This is the belly of a small flying wing: it closes the centre body, carries the equipment tray and takes the landing. Positions are from the centre line (x), the nose (y) and the ground (z).

It fits up into the upper body, meeting it at z = 37, and reaches the wing seams, from x = ±143.5 at y = 153 to ±131 at y = 363. The tray, 48 mm wide, lies from y = 52 to 324 with its underside at z = 22. A wear strip 0.5 mm thick, 130 × 42 mm, goes underneath about y = 216. At x = ±115, y = 252 sit the wing locks: a 28 × 30 × 2 mm flange at z = 37 with a 9.4 mm boss down to z = 22, where a 16 mm thumb screw is turned from below. Cooling air must leave behind the tray.

The joint at z = 37 also holds the spar's 9 mm sleeve, across the body at y = 298; two 6 mm pin sleeves at y = 207, from x = ±107 outward; two servo sockets, 20 × 10.4 × 5 mm, at y = 314, from x = ±113 outward; and the pitot tube at x = -116, z = 38, with a 6.5 mm collar from y = 133 to 147 and a hose behind it. The motor mount, 32 mm square with a 39 mm flange at its front, starts at y = 390.5, centred on z = 46. The camera's surround, 1.5 mm thick, laps the front edge. An arming switch, 12.7 × 6.9 × 8 mm, sits at x = 100, y = 179 and is worked from below. The battery's strap, 20 × 1.5 mm, passes under the tray at y = 102, and the flight board, 50 mm square at y = 238, z = 32, needs 3 mm all round to sway.

The aircraft weighs up to 1 kg and lands at 10 g, so 98 N, often on wet grass. Yearly need: 10,000.

The landing load has to get from the ground to the tray without crushing the shell. I mould the piece in 150 g/L foam with a 3 mm skin and cut the belly flat at z = 0.5 for the wear strip. Over its 5,080 mm², 98 N is only 0.02 MPa.

Above the flat, two 3 mm keels run lengthwise at x = ±19, crossed by seven 3 mm bearers. They carry the tray at z = 22, so it's glued to a grid and doesn't hang on the skin. Here the foam is pressed hardest: about 1,000 mm² of keel and bearer stands over the strip, so 98 N makes 0.1 MPa. Foam this dense begins to crush only at several times that.

Each wing lock stands in a solid foam block, 40 × 36 mm in plan, with a seat for the flange, a tapered hole for the boss and a shallow conical dish below, which keeps the foam clear of the screw's head.

Two outlets, 10 × 30 mm, open through the belly at y = 346, behind the tray. The edge that enters the upper body has 2° of draft, so it centres itself as it's pushed home with glue.

The model, in build123d:

```python
"""Lower body."""

import functools
import math
from build123d import *

DATUM = 34  # height of the root chord over the ground
ROOT_X, ROOT_Y, TOE = 144, 145, 0.06  # the wing seam at the leading edge, and how far it runs inward a mm
EDGE = 3  # trailing edge
TAIL_Y = 412
BODY_ROWS = [  # x; y and z of nose, crest, keel and tail; the tail's thickness
    (0, 0, 8, 215, 67, 232, -38, TAIL_Y, 12, 44),
    (20, 6, 8, 217, 66, 232, -37, TAIL_Y, 12, 42),
    (40, 26, 7, 224, 63, 232, -32, 411, 9, 30),
    (60, 59, 5, 234, 57, 232, -25, 408, 5, 15),
    (81, 92, 2, 243, 43, 232, -18, 403, 2, 6),
    (102, 113, 0, 242, 27, 233, -15, 400, 1, EDGE),
    (123, 130, 0, 237, 19, 234, -14, 401, 0, EDGE),
    (ROOT_X, ROOT_Y, 0, 236, 17, 236, -13, 406, 0, EDGE),
]
DRAFT, FOAM_DRAFT, RIB_DRAFT = 1, 2, 0.5
GLUE = 0.1
SKIN = 3
SPLIT = 37  # joint of the upper and lower mouldings
BELLY = [(28, 30), (44, 50), (60, 78), (78, 102), (100, 122), (125, 141), (160, 164), (160, 358), (110, 366), (81, 388), (58, 400), (40, 404), (30, 425)]  # lower moulding
BODY_HOLLOW = [(26, 33), (41, 52), (57, 80), (76, 104), (98, 124), (123, 143), (140, 154), (128, 358), (109, 363), (80, 385), (57, 397), (25, 401), (25, 387)]
FRAME_Y, FRAME_IN, FRAME_OUT = (128, 166, 207, 286), 30, 140  # closest where the hand grips for the launch
FRAMES = [*(((FRAME_IN + FRAME_OUT) / 2, y, FRAME_OUT - FRAME_IN, SKIN, 0) for y in FRAME_Y), (108, 207, 8, 11, 0), (131, 298, 10, 15, 0), (123, 314, 26, 16, 0)]  # both mouldings
BULKHEAD = (0, 45.5, 42, 13, 0)  # crushes between camera and battery when it noses in
LOWER_PADS = [(118, 252, 40, 36, 0), (19, 187, 274, SKIN, 90)]  # under the wing locks, and the keels that the tray is glued on
BEARERS, BEARER_L = (72, *FRAME_Y, 246, 322), 62  # ribs under the tray
OUTLET_X, OUTLET_Y, OUTLET_SIZE = 10, 346, (10, 30)  # cooling air leaves here; five times the inlet, so that the bay stays at static pressure
FLOOR = 22
SKID_T = 0.5
PITOT_X, PITOT_Y, PITOT_Z, PITOT_D, PITOT_L, PITOT_COLLAR = -116, 105, 38, 6.5, 48, (28, 42)  # its mouth stands ahead of the flow round the leading edge
PITOT_PAD = (PITOT_X, 143, 13, 16, 0)  # the collar stops on a shoulder in it
HOSE_WAY, HOSE_D, WAY_BEND = [(PITOT_X, 150), (PITOT_X, 186), (-84, 228), (-20, 228)], 3.6, 20
CAMERA_WAY = [(-35, 84), (-35, 172)]  # its lead through the frames
SWITCH_X, SWITCH_Y, SWITCH_Z, SWITCH_WELL = 100, 179, 27, (20, 14)  # the arming switch, sunk in the underside far ahead of the propeller
SWITCH_SIZE = (12.7, 6.9, 8)
SWITCH_PAD = (SWITCH_X, SWITCH_Y, 28, 26, 0)
EYE_Y = 12
EYE_Z = 34
EYE_TILT = 20
SURROUND_W, SURROUND_UP, SURROUND_DOWN, SURROUND_WALL = 43, 12.5, 23, 1.5
NOSE_SLOT, NOSE_FLOOR = 37, 25
SPAR_Y = 298
SPAR_L = 599
SLEEVE_D = 9
PIN_Y = 207
BUSH_D = 6
BUSH_X = 107
LOCK_X = 115
LOCK_Y = 252
LOCK_SEAT = 22
THUMB_HEAD = 16
HOLDER_L, HOLDER_W, HOLDER_T, HOLDER_BOSS = 28, 30, 2, 9.4
LEAD_Y = 314
SOCKET_X = 113
SOCKET_SIZE = (20, 10.4, 5)
JOINT_X, JOINT_RISE = 230, 3  # the joint is level as far out as this, so all of it is level in this part; beyond, it would rise by these degrees
THRUST_Z = 46
MOUNT_W = 32
MOUNT_L = 22
MOUNT_WALL = 1.6
MOUNT_FLANGE = 3.5
TRAY_W, TRAY_FRONT, TRAY_REAR = 48, 52.3, 324
STRAP_Y, STRAP_W, STRAP_T = 102, 20, 1.5
FLIGHT_Y, FLIGHT_Z, FLIGHT_SIDE, SWAY = 238, 32, 50, 3
UNDER = (Align.CENTER, Align.CENTER, Align.MAX)


def level(z):
    return Plane.XY.offset(z)


EYE = Pos(0, EYE_Y, EYE_Z) * Rot(90 + EYE_TILT, 0, 0)
MOUNT = Pos(0, TAIL_Y + 0.5, THRUST_Z) * Rot(-90, 0, 0)


def fall(s):
    return s * s * (1.4 - 0.4 * s)


def flank(nose, crest, tail):
    """One side of an aerofoil: a quarter ellipse to its crest, then a cubic to its tail."""
    front = [(crest[0] + (nose[0] - crest[0]) * math.cos(a), nose[1] + (crest[1] - nose[1]) * math.sin(a)) for a in map(math.radians, range(15, 91, 15))]
    rear = [(crest[0] + (tail[0] - crest[0]) * s, crest[1] + (tail[1] - crest[1]) * fall(s)) for s in (0.24, 0.45, 0.64, 0.82, 1)]
    return front + rear


def aerofoil(place, nose, crest, keel, tail, edge):
    outline = (*flank(nose, crest, (tail[0], tail[1] + edge / 2))[::-1], nose, *flank(nose, keel, (tail[0], tail[1] - edge / 2)))
    points = [place(*p) for p in outline]
    return Face(Wire([Edge.make_spline(points, parameters=list(range(len(points)))), Edge.make_line(points[-1], points[0])]))


def rib(x, z, toe, cant):
    """Places a rib's (y, height) in the aircraft."""
    a = math.radians(cant)
    return lambda y, h: Vector(x - toe * (y - ROOT_Y) - h * math.sin(a), y, DATUM + z + h * math.cos(a))


def body_ribs(wall=0):
    rows = [(-r[0], *r[1:]) for r in BODY_ROWS[:0:-1]] + BODY_ROWS
    return [(rib(x * (1 - wall / ROOT_X), 0, TOE * x / ROOT_X, 0), (ny + wall, nz), (cy, cz - wall), (ky, kz + wall), (ty, tz), max(edge - 2 * wall, 1))
            for x, ny, nz, cy, cz, ky, kz, ty, tz, edge in rows]


def cored(rib, upper, lower, ahead):
    """The inside of a rib's skin, which ends where the section is little more than two skins thick."""
    place, nose, crest, keel, tail, edge = rib
    run = min(0.98, (1 - max(0, upper + lower + 1.5 - edge) / (crest[1] - keel[1] - edge)) ** 0.6)
    y = crest[0] + (tail[0] - crest[0]) * run
    top, bottom = (z + (tail[1] + way * edge / 2 - z) * fall((y - start) / (tail[0] - start)) for (start, z), way in ((crest, 1), (keel, -1)))
    top, bottom = top - upper, bottom + lower
    return place, (nose[0] + ahead, nose[1]), (crest[0], crest[1] - upper), (keel[0], keel[1] + lower), (y, (top + bottom) / 2), top - bottom


def lofted(ribs):
    with BuildPart() as skin:
        loft([aerofoil(*r) for r in ribs])
    return skin.part


@functools.cache
def body_skin(wall=0):
    return lofted(body_ribs(wall))


@functools.cache
def body_core(wall=SKIN):
    ribs = body_ribs()
    slope = lambda k, part, axis: (ribs[min(k + 1, len(ribs) - 1)][part][axis] - ribs[max(k - 1, 0)][part][axis]) / (2 * BODY_ROWS[1][0])
    return lofted([cored(r, *(wall * math.hypot(1, slope(k, *which)) for which in ((2, 1), (3, 1), (1, 0)))) for k, r in enumerate(ribs)])


def symmetric(half):
    return [*half, *((-x, y) for x, y in half[::-1] if x)]


def prism(plane, outline, depth, taper=0, corner=0):
    with BuildPart() as part:
        with BuildSketch(plane) as plan:
            Polygon(*outline, align=None)
            if corner:
                fillet(plan.vertices(), corner)
        extrude(amount=depth, dir=plane.z_dir, taper=taper)
    return part.part


def pocket(at, length, width, depth, taper=FOAM_DRAFT, corner=1):
    """A rounded box from its floor at `at`, opening up (depth > 0) or down."""
    with BuildPart() as part:
        with BuildSketch(Plane(at if depth > 0 else at * Rot(180, 0, 0))):
            RectangleRounded(length, width, corner) if corner else Rectangle(length, width)
        extrude(amount=abs(depth), taper=-taper)
    return part.part


def bore(x, y, diameter, length):
    """A round seat along x, on the joint of the mouldings."""
    return Solid.make_cylinder(diameter / 2, length, Plane((x, y, SPLIT), (0, 0, 1), (1, 0, 0)))


def channel(way, diameter):
    points = [Vector(x, y, SPLIT) for x, y in way]
    with BuildPart() as part:
        with BuildLine() as path:
            FilletPolyline(*points, radius=WAY_BEND) if points[2:] else Line(*points)
        with BuildSketch(Plane(points[0], (0, 0, 1), points[1] - points[0])):
            Circle(diameter / 2)
        sweep(path=path.wire())
    return part.part


def surround_window(grow=0):
    with BuildPart() as part:
        with BuildSketch(Plane(EYE).offset(-30)):
            with Locations((0, (SURROUND_UP - SURROUND_DOWN) / 2)):
                RectangleRounded(SURROUND_W + 2 * grow, SURROUND_UP + SURROUND_DOWN + 2 * grow, 1.5 + grow)
        extrude(amount=50)
    return part.part


@functools.cache
def surround_recess():
    return surround_window(0.3) - body_skin(SURROUND_WALL + GLUE)


def joint_z(x):
    return SPLIT + max(0, abs(x) - JOINT_X) * math.tan(math.radians(JOINT_RISE))


def plan_prism(outline, start, way, depth, taper, corner=0):
    """A plan drawn up (way = 1) or down (-1) from the height `start`."""
    return prism(level(start) if way > 0 else level(start).reverse(), [(x, way * y) for x, y in outline], depth, taper, corner)


def hollow(core, outline, ribs, way):
    """The room between the skins, less the ribs of the upper (way = 1) or lower (-1) moulding."""
    with BuildPart() as room:
        add(core)
        add(plan_prism(outline, SPLIT + 8 - way * 16, way, 75, RIB_DRAFT, 2), mode=Mode.INTERSECT)
        add([pocket(Pos(x, y, joint_z(x) - way * 4) * Rot(0, 0, turn), length, width, way * 70, RIB_DRAFT, 0) for x, y, length, width, turn in ribs], mode=Mode.SUBTRACT)
    return room.part


def both_sides(ribs):
    return [(side * x, *rest) for x, *rest in ribs for side in (1, -1)]


def joint_pockets(way):
    """Seats in the body's joint face, in the upper (way = 1) or lower (-1) moulding."""
    front = MOUNT.position.Y - MOUNT_L
    seats = [
        bore(-SPAR_L / 2, SPAR_Y, SLEEVE_D + GLUE, SPAR_L), channel(HOSE_WAY, HOSE_D + 1.4), channel(CAMERA_WAY, 6),
        pocket(Pos(0, front + 10, THRUST_Z + way * (MOUNT_W / 2 + GLUE)), MOUNT_W + 2 * GLUE, 34, -way * 30, DRAFT),
        pocket(Pos(0, front + MOUNT_WALL / 2, THRUST_Z + way * (MOUNT_W / 2 + MOUNT_FLANGE + GLUE)), MOUNT_W + 2 * (MOUNT_FLANGE + GLUE), MOUNT_WALL + 2 * GLUE, -way * 32, DRAFT, 0.5),
        bore(-SOCKET_X - 1, LEAD_Y, 4.2, 2 * SOCKET_X + 2),
        Solid.make_cylinder(PITOT_D / 2 + GLUE, PITOT_COLLAR[1] + GLUE, Plane((PITOT_X, PITOT_Y, PITOT_Z), (0, 0, -1), (0, 1, 0))),
        pocket(Pos(PITOT_X, PITOT_Y + PITOT_COLLAR[1] + 2 * GLUE - 16, PITOT_Z + way * 0.5), PITOT_D + 3 * GLUE, 32, -way * 20, corner=0),
        pocket(Pos(PITOT_X, PITOT_Y + PITOT_L - 3, PITOT_Z + way * (HOSE_D / 2 + 0.3)), HOSE_D + 0.4, 10, -way * 8, DRAFT, 0.5),
    ]
    for side in (1, -1):
        seats += [
            bore(BUSH_X if side > 0 else -BUSH_X - 50, PIN_Y, BUSH_D + GLUE, 50),
            pocket(Pos(side * (SOCKET_X + 20), LEAD_Y, SPLIT + way * (SOCKET_SIZE[2] / 2 + GLUE)), 40.2, SOCKET_SIZE[1] + 2 * GLUE, -way * 4, corner=0.3),
        ]
    return seats


def belly_rebate():
    return plan_prism(symmetric(BELLY), SPLIT, -1, 45, -FOAM_DRAFT, 8)


@functools.cache
def make_lower_body():
    ribs = [*both_sides(FRAMES + LOWER_PADS), *((0, y, BEARER_L, SKIN, 0) for y in BEARERS), BULKHEAD, PITOT_PAD, SWITCH_PAD]
    inside = split(hollow(body_core(), symmetric(BODY_HOLLOW), ribs, -1), level(SKID_T + SKIN))
    hollows = [
        inside, surround_recess(), *joint_pockets(-1), pocket(Pos(0, 28, NOSE_FLOOR), NOSE_SLOT, 16, 20),
        pocket(Pos(0, (TRAY_FRONT + TRAY_REAR) / 2 + 1, FLOOR), TRAY_W + 0.6, TRAY_REAR - TRAY_FRONT + 2.4, 20, DRAFT),
        pocket(Pos(0, STRAP_Y, FLOOR - STRAP_T - 0.5), TRAY_W, STRAP_W + 2, 5),
        pocket(Pos(0, FLIGHT_Y, FLIGHT_Z - 2 * SWAY), FLIGHT_SIDE + 2 * SWAY, FLIGHT_SIDE + 2 * SWAY, 20),  # the damped board sways freely
        pocket(Pos(SWITCH_X, SWITCH_Y, SWITCH_Z), *SWITCH_WELL, -14, 10, 4),
        pocket(Pos(SWITCH_X, SWITCH_Y, SWITCH_Z - 1), *(size + GLUE for size in SWITCH_SIZE[:2]), 14, RIB_DRAFT, 0),
        *(pocket(Pos(side * OUTLET_X, OUTLET_Y, FLOOR), *OUTLET_SIZE, -FLOOR, corner=4) for side in (1, -1)),
    ]
    with BuildPart() as body:
        add(body_skin())
        add(belly_rebate(), mode=Mode.INTERSECT)
        split(bisect_by=level(SKID_T))  # the flat that it lands on
        for room in hollows:
            add(room, mode=Mode.SUBTRACT)
        for side in (1, -1):
            add(pocket(Pos(side * LOCK_X, LOCK_Y, SPLIT - HOLDER_T - GLUE), HOLDER_L + 2 * GLUE, HOLDER_W + 2 * GLUE, 4, corner=3), mode=Mode.SUBTRACT)
            with Locations((side * LOCK_X, LOCK_Y, LOCK_SEAT)):
                Cone(THUMB_HEAD / 2 + 3, THUMB_HEAD / 2, 8, align=UNDER, mode=Mode.SUBTRACT)
                Cone(HOLDER_BOSS / 2 - 0.4, HOLDER_BOSS / 2 + 0.2, 2 * (SPLIT - LOCK_SEAT), mode=Mode.SUBTRACT)
    return body.part


result = make_lower_body()
```
